On each side of a prosthetic shin a pivot pin ends in a small round head, and this part covers that head so that its key socket stays clean and trousers don't catch on it. Measured outward from the face of the pin's 17 mm flange, the head has a neck of 11 mm diameter up to 0.8 mm, then a rim of 12 mm diameter up to its flat end at 1.7 mm, with a 0.4 mm chamfer and a 4 mm hexagon socket in the middle. The cover carries no load but meets rain, knocks and sweat, must come off without harm whenever the pin is serviced, and is needed 3,000 times a year.

The head already has an undercut, so the cap can snap on with no glue or screw. Its lip has a bore of 11.02 mm and must pass the 12 mm rim, a stretch of about 9%. TPU takes that every time the pin is serviced, where a hard plastic might crack.

Behind the lip the cavity is 12.02 mm wide and ends at 1.7 mm, so the cap seats on the head's flat end. The lip stops 0.1 mm short of the flange, which keeps it from being pushed off its seat. A 0.3 mm chamfer leads it over the rim.

Outside, the cap is 13.6 mm wide and 3.2 mm high, with a rounded shoulder and a shallow dome that cloth slides over. The side wall is 0.8 mm and the top 1.6 mm. It is injection moulded, and the soft lip strips off the core, so the tool needs no slides.

CAD program (build123d, mm):

```python
"""Pivot cap."""

from build123d import *

BEAD = 1
PIVOT_HEAD_D = 12
PIVOT_HEAD_H = 1.7
PIVOT_CAP_D = 13.6


def outline(*corners):
    """A face through corners (x, y) or (x, y, chamfer); a bare number between two corners is the radius of an arc."""
    spots = [c for c in corners if isinstance(c, tuple)]
    path, radius, k = [], 0, 0
    for corner in corners:
        if not isinstance(corner, tuple):
            radius = corner
            continue
        here = Vector(*corner[:2])
        ends = [here + (Vector(*spots[j % len(spots)][:2]) - here).normalized() * corner[2] for j in (k - 1, k + 1)] if corner[2:] else [here]
        path += [(end, radius) for end in ends]
        radius, k = 0, k + 1
    with BuildSketch() as sketch:
        with BuildLine():
            for (a, _), (b, radius) in zip(path, path[1:] + path[:1]):
                RadiusArc(a, b, radius) if radius else Line(a, b)
        make_face()
    return sketch.face()


def section(*corners):
    """Half section of a round piece about z, through corners (diameter, z)."""
    return Plane.XZ * outline(*[(c[0] / 2, *c[1:]) if isinstance(c, tuple) else c for c in corners])


bead = PIVOT_HEAD_D + 0.02 - BEAD
with BuildPart() as p:
    revolve(section((0, PIVOT_HEAD_H), (PIVOT_HEAD_D + 0.02, PIVOT_HEAD_H), (PIVOT_HEAD_D + 0.02, 0.8), (bead, 0.8), (bead, 0.1, 0.3),
                    (PIVOT_CAP_D, 0.1), (PIVOT_CAP_D - 0.1, 1.5), -1.4, (11, 2.7), -26, (1.5, 3.3), (0, 3.3)))

result = p.part
```
